The batteries of a toy controller sit behind a cover that a child must not open by hand. Datum: centre of the cell bay, on the outside of the back; z inward.

- Opening: 54.3 x 25.9 mm, seat 1.5 mm deep. From one long side a tongue 8.1 mm wide runs out to the screw, 17.1 mm from the centre, over a well 7.8 mm across and 3.4 mm deep.
- Screw: 2.2 x 10 mm, pan head 4.2 mm across and 1.8 mm high, 5 mm neck of 1.5 mm. Its thread bites from z = 7.2. It must stay with the cover when undone (EN IEC 62115) and its head must not stand out.
- Other long side: the back wall is 1.8 mm thick. Two notches 6.6 mm wide, at 12 mm either side of centre, pass through the seat's ledge and give room behind that wall, 2.05 mm past the opening's edge and from z = 1.8 to 4.2.
- Two cells, 10.3 to 10.5 mm across, axes at z = 7.3 and 11 mm apart, must not rattle out of place in a 1.5 m drop. On their inner side they lie in two saddles, ribs across the bay's roof at 12 mm either side of centre, hollowed to a radius of 5.3 mm.
- No slides; 200,000 a year.

One screw is quickest to undo, so the far side hooks in. Two tabs, 6 mm wide, reach 1.6 mm past the edge behind the 1.8 mm back wall. The door tips in and swings shut. It is moulded ABS, and the mould's parting steps up under the tabs instead of using slides.

The plate is 54 x 25.6 x 1.5 mm, flush in its seat with 0.15 mm play all round.

The screw sits in a cup 2.1 mm deep, so its 1.8 mm head is sunk. The cup's floor is 1.3 mm thick with a 1.8 mm hole. The 2.2 mm thread is driven through once and cuts its way. After that the 1.5 mm neck turns freely, and the thread cannot drop back out.

Two ribs, 0.45 mm high, end at z = 1.95. The largest cell's underside lies at 7.3 - 5.25 = 2.05 mm, so the ribs hold it in place without pressing on it.

The model, in build123d:

```python
"""Battery door. The origin is on the outside of the back, 8.5 mm from the cell bay's centre toward the screw (+y); z points inward."""

from functools import cache
from build123d import *

UP = (Align.CENTER, Align.CENTER, Align.MIN)
DRAFT = 1  # degrees, on walls, posts and bosses
CASE_WALL = 1.8
CASE_WELL_D = 4.8
WELL_Y = -8.5
AAA_PITCH = 11
SADDLES = (-12, 12)
SADDLE_T = 1.1
DOOR_RIB_H = 0.45
DOOR_L = 54
DOOR_W = 25.6
DOOR_T = 1.5
DOOR_SCREW_Y = 8.6
DOOR_CUP_D = 7.4
DOOR_CUP_SEAT = 2.1
DOOR_CUP_H = 3.4
DOOR_TABS, DOOR_TAB_W, DOOR_TAB_OUT = (-12, 12), 6, 1.6
DOOR_HOLE_D = 1.8


@cache
def peg(d, height, draft=DRAFT):
    """A drafted round post of diameter d at z = 0 that narrows toward height, up or down."""
    with BuildPart() as post:
        with BuildSketch():
            Circle(d / 2)
        extrude(amount=height, taper=draft)
    return post.part


def door_plan(grow=0.0):
    with BuildSketch() as plan:
        with Locations((0, WELL_Y)):
            RectangleRounded(DOOR_L + 2 * grow, DOOR_W + 2 * grow, 2 + grow)
        with Locations((0, DOOR_SCREW_Y - 3)):
            SlotCenterToCenter(6, DOOR_CUP_D + 0.4 + 2 * grow, rotation=90)
    return plan.sketch


@cache
def make_battery_door():
    # Hooked in by two tabs and shut by a captive screw; two ribs keep the cells in their saddles
    edge = WELL_Y - DOOR_W / 2
    with BuildPart() as door:
        extrude(door_plan(), amount=DOOR_T)
        with Locations((0, DOOR_SCREW_Y)):
            add(peg(DOOR_CUP_D, DOOR_CUP_H))
            add(peg(CASE_WELL_D, DOOR_CUP_SEAT), mode=Mode.SUBTRACT)
            Hole(DOOR_HOLE_D / 2)
        with Locations([(x, WELL_Y, DOOR_T) for x in SADDLES]):
            Box(SADDLE_T, AAA_PITCH + 5, DOOR_RIB_H, align=UP)
        for x in DOOR_TABS:
            with BuildSketch(Plane.YZ.offset(x)):
                Polygon((edge + 1.4, DOOR_T), (edge + 1.3, CASE_WALL + 1.2), (edge - DOOR_TAB_OUT, CASE_WALL + 1.2), (edge - DOOR_TAB_OUT, CASE_WALL + 0.4),
                        (edge - 0.6, CASE_WALL + 0.05), (edge, CASE_WALL + 0.05), (edge, DOOR_T), align=None)
            extrude(amount=DOOR_TAB_W / 2, both=True)
    return door.part


result = make_battery_door()
```
